Six screws clamp a carbon propeller to an engine's crankshaft, and their heads must not crush the hub. Design the piece that goes between them.

The hub is 46 mm across and 20 mm thick. The crank's 10 mm pilot passes through it and stands 6 mm out of its rear face. The screws are M5 × 30 cap screws with 8.5 mm heads, on a 29 mm circle, each tightened to about 2 kN. At least 5 mm of thread must engage in the crank. The engine gives up to 10 N m at 7,500 rpm, outdoors, with petrol and exhaust about. Sixty are needed each year.

Six heads alone would press on about 200 mm² of carbon: 12 kN makes 60 MPa. A disc as wide as the hub, 46 mm, has some 1,420 mm² after its holes and brings the mean pressure down to 8.4 MPa.

I make it 4 mm thick, so that it spreads the load between the screws. The 30 mm screws then still reach 30 − 20 − 4 = 6 mm into the crank.

The centre hole is 11 mm, clear of the 10 mm pilot, because the hub does the centring. The six holes are 5.5 mm. They leave 6.25 mm of metal toward the centre and 5.75 mm toward the rim. The disc is flat with through holes only, so it is laser-cut from 6061-T6 sheet, which is light and bears petrol. Bare aluminium corrodes against carbon in the wet, so the disc is deburred and then anodised black and sealed, holes included.

CAD program (FreeCAD, mm):

```python
"""Pusher washer."""

import math
import FreeCAD as App
import Part
from FreeCAD import Vector

CLEAR = {2.2: 2.5, 2.9: 3.2, 3: 3.4, 4: 4.5, 5: 5.5, 6: 6.6, 8: 9}  # ISO 273 clearance holes
PUSHER_HUB = (46, 20)
PUSHER_PCD = 29
WASHER_T = 4


def circle(diameter, count, start=0):
    return [(diameter / 2 * math.cos(a), diameter / 2 * math.sin(a)) for a in (math.radians(start + 360 * k / count) for k in range(count))]


def holes(d, *places):
    """Round holes through the washer."""
    return [Part.makeCylinder(d / 2, WASHER_T + 2, Vector(x, y, -WASHER_T / 2 - 1)) for x, y in places]


def make_pusher_washer():
    washer = Part.makeCylinder(PUSHER_HUB[0] / 2, WASHER_T, Vector(0, 0, -WASHER_T / 2))
    return washer.cut(holes(11, (0, 0)) + holes(CLEAR[5], *circle(PUSHER_PCD, 6)))


result = make_pusher_washer()
Part.show(result)
```
